The foredeck of a small diving vessel is a hatch over its ballast compartments. It needs something to screw and seal to along the starboard edge of the hull.

- The bottom shell ends at the hull's widest line and the deck's skirt starts there. Both lean inward by 3 degrees from that line.
- Free length between two bulkhead rims: 1,020.8 mm. From aft, the hull's inside lies 332 mm from the centre plane at the start, 327.5 at 335 mm, and 287 at the end, on a fair curve.
- Seal: soft sponge, 6 mm thick, stuck inside the skirt from 2 mm above the widest line upward. It should be squeezed to 4 mm.
- M5 screws go in through the skirt, square to it, 7.5 mm above the line and no more than 100 mm apart.
- The compartment holds up to 0.03 bar; salt water on both faces.
- Twelve a year.

The rail has to follow the hull's curve, hold threads and set the squeeze of the seal. I rout it to the curve from 25 mm phenolic laminate, which is too thick for a laser, about 12 mm wide, so nothing is bent and it can't spring the thin shell out of shape.

It sits half above and half below the widest line. The lower half is bonded to the shell. Its edge is square while the shell leans, which leaves a wedge of about 0.7 mm that the adhesive fills.

The upper 10.5 mm is rebated on the router, to 4 mm from the skirt. That is the gap the sponge needs, and the rebate's floor lies exactly at the seal's lower edge. Sponge alone doesn't hold that gap at the screws: tightened hard, they dent the skirt and crush the sponge well below 4 mm. So I ask the hatch's designer for an acetal sleeve on each of the eleven screws, 4 mm long, 7 mm outside and 5.3 mm in the bore. It is pushed into the sponge's 5.5 mm hole, which grips it when the hatch comes off. The sleeve tilts with its screw while the rebate's face is upright, so it bears first on its upper edge and holds the gap at 4.0 to 4.2 mm. The screws are driven to 0.3 N m and no more: that is about 300 N, or 20 MPa on average where the sleeve meets the skirt, about half of what the skirt's ASA yields at.

Eleven M5 threads, 98.5 mm apart, are tapped in a jig with the 3 degree tilt, so the screw heads sit flat on the skirt. They run through the 8 mm left behind the rebate, 1.6 diameters of thread. They open into the compartment, so each screw is set in a sealing paste that doesn't harden.

The model, in build123d:

```python
"""Starboard fore rail.

x runs toward the bow from the mast, and the rail begins at x = -135.3; y runs to port from the centre plane.
The finished rail's underside is z = 0, so the sheer, the hull's widest line, lies at z = 12.5.
"""

import functools
import math
from build123d import *

PORT, STARBOARD = 1, -1
COARSE = {3: 0.5, 4: 0.7, 5: 0.8, 6: 1, 8: 1.25, 10: 1.5, 12: 1.75, 16: 2}
BOW_CAP_X, NOSE_SEAM, DECK_JOINT, TAIL_SEAM, STERN_CAP_X = 1220, 900, -150, -1780, -2510
STATIONS = [  # x, half breadth, depth below the sheer, crown above it
    (STERN_CAP_X, 186, 134, 62), (TAIL_SEAM, 277, 190, 112), (-700, 330, 233, 148),
    (200, 330, 231, 146), (NOSE_SEAM, 288, 164, 102), (BOW_CAP_X, 242, 96, 64)]
BAND, BAND_DRAFT = 15, 3  # the nearly upright strip either side of the sheer
SKIN = 2.5
BOND = 0.1
FRAME_T = 5
CLEAT_T = 12
DECK_SCREW_Z = 7.5
RAIL_H = 25
RAIL_W = 12
LANDING_T = 12
SEAL_GAP = 4  # also the length of the sleeve on each screw, which holds it
SEAL_FOOT = 2
HATCH_SCREWS, HATCH_CORNER = {"aft": 16, "fore": 11}, 30  # along a rail, and the first one's distance from the bulkhead


def polar(radius, degrees, about=(0, 0)):
    return about[0] + radius * math.cos(math.radians(degrees)), about[1] + radius * math.sin(math.radians(degrees))


def spread(first, last, count):
    return [first + (last - first) * k / (count - 1) for k in range(count)]


def hole(at, along, d, depth, **more):
    """A drilled hole; more: tap and tap_depth, ream, countersink, counterbore (diameter, depth) and rim (its chamfered mouth's diameter)."""
    return dict(at=tuple(at), along=tuple(along), d=d, depth=depth, **more)


def tapped(at, along, size, depth, **more):
    """A thread, its core hole drilled three pitches deeper."""
    pitch = more.get("pitch") or COARSE[size]
    return hole(at, along, round((size - pitch) * 20) / 20, depth + 3 * pitch, tap=size, tap_depth=depth, **more)


def drill(holes):
    """Cuts holes from the part that is being built."""
    tools = []
    for h in holes:
        r = h.get("ream", h["d"]) / 2
        mouth = h.get("tap", 2 * r) / 2
        points = [(0, -1), (mouth, -1)]
        if "countersink" in h:
            points = [(0, -4), (h["countersink"] / 2, -4), (h["countersink"] / 2, 0), (mouth, h["countersink"] / 2 - mouth)]
        if "counterbore" in h:
            d, depth = h["counterbore"]
            lip = [(h["rim"] / 2 + 1, -1), (d / 2, (h["rim"] - d) / 2)] if "rim" in h else [(d / 2, -1)]
            points = [(0, -1), *lip, (d / 2, depth), (mouth, depth)]
        if "tap" in h:
            points += [(mouth, h["tap_depth"]), (r, h["tap_depth"])]
        points += [(r, h["depth"]), (0, h["depth"] + 0.6 * r)]
        tool = Solid.revolve(Face(Wire.make_polygon([(x, 0, z) for x, z in points])), 360, Axis.Z)
        tools.append(tool.moved(Plane(h["at"], z_dir=h["along"]).location))
    add(tools, mode=Mode.SUBTRACT)


def plate(outline, thickness, holes=(), windows=()):
    """A flat piece on z = 0."""
    with BuildPart() as flat:
        with BuildSketch():
            add(outline)
            if windows:
                add(list(windows), mode=Mode.SUBTRACT)
        extrude(amount=thickness, dir=(0, 0, 1))
        if holes:
            drill(holes)
    return flat.part


LEAN = BAND * math.tan(math.radians(BAND_DRAFT))


@functools.cache
def faired(x):
    """Half breadth, depth and crown of the outside at x, on the fair curve through the stations."""
    weights = [math.prod((x - o[0]) / (s[0] - o[0]) for o in STATIONS if o is not s) for s in STATIONS]
    return [sum(w * s[k] for w, s in zip(weights, STATIONS)) for k in (1, 2, 3)]


def lines(x, inset=0):
    return [v - inset * math.hypot(1, w - v) for v, w in zip(faired(x), faired(x + 1))]


def stations(x0, x1):
    return spread(x0, x1, max(5, round((x1 - x0) / 200)))


def sheer_place(x, side):
    """On the inside of the sheer: X along the hull, Z up; Y points outboard on both sides."""
    half, ahead = lines(x, SKIN)[0], lines(x + 1, SKIN)[0]
    return Pos(x, side * half, 0) * Rot(0, 0, side * math.degrees(math.atan(ahead - half)) + (0 if side == PORT else 180))


def moved(h, place):
    """A hole of one piece as it lies at a place."""
    at = (place * Pos(h["at"])).position
    return {**h, "at": tuple(at), "along": tuple((place * Pos(Vector(h["at"]) + Vector(h["along"]))).position - at)}


CLEAT_HOLE = tapped((0, -BOND - LEAN / 2, DECK_SCREW_Z), (0, *polar(1, 180 + BAND_DRAFT)), 5, CLEAT_T + 2)
JOINT_FRAME_X = TAIL_SEAM + BOND
MAST_FRAME_X, NOSE_FRAME_X = DECK_JOINT - FRAME_T / 2, NOSE_SEAM - FRAME_T / 2
BAY_AFT = MAST_FRAME_X + FRAME_T
TANKS = {"fore": (BAY_AFT + BOND, NOSE_FRAME_X - BOND), "aft": (JOINT_FRAME_X + FRAME_T + BOND, MAST_FRAME_X - BOND)}
RAIL_XS = {span: spread(x0 + HATCH_CORNER, x1 - HATCH_CORNER, HATCH_SCREWS[span]) for span, (x0, x1) in TANKS.items()}


def sunk(h, depth):
    """The same hole, beginning so much deeper."""
    return {**h, "at": tuple(Vector(h["at"]) + Vector(h["along"]) * depth)}


def strip(top, bottom):
    return Face(Wire([Edge.make_spline(bottom), Edge.make_line(bottom[-1], top[-1]), Edge.make_spline(top), Edge.make_line(top[0], bottom[0])]))


RAIL_SPANS = {span: (x0 + LANDING_T + BOND, x1 - LANDING_T - BOND) for span, (x0, x1) in TANKS.items()}
RAIL_PLACE, REBATE_DEPTH = Pos(0, 0, -RAIL_H / 2), RAIL_H / 2 - SEAL_FOOT


def rail_holes(span, side):
    return [moved(sunk(CLEAT_HOLE, SEAL_GAP - BOND), RAIL_PLACE.inverse() * sheer_place(x, side)) for x in RAIL_XS[span]]


def rail_strip(span, side, insets, z, beyond=0):
    """In plan, between two insets from the skin as it lies at that height."""
    x0, x1 = RAIL_SPANS[span]
    edge = [(x, lines(x, SKIN)[0] - LEAN * z / BAND) for x in stations(x0 - beyond, x1 + beyond)]
    return strip(*([(x, side * (y - w)) for x, y in edge] for w in insets))


def rail_blank(span, side):
    return plate(rail_strip(span, side, (BOND / 2, RAIL_W), RAIL_H / 2), RAIL_H)


def rail_rebate(span, side):
    return rail_strip(span, side, (-RAIL_W / 2, SEAL_GAP), DECK_SCREW_Z, beyond=RAIL_W)


span = "fore"
side = STARBOARD

with BuildPart() as rail:
    add(rail_blank(span, side))
    extrude(Pos(0, 0, RAIL_H) * rail_rebate(span, side), REBATE_DEPTH, dir=(0, 0, -1), mode=Mode.SUBTRACT)
    drill(rail_holes(span, side))

result = rail.part
```
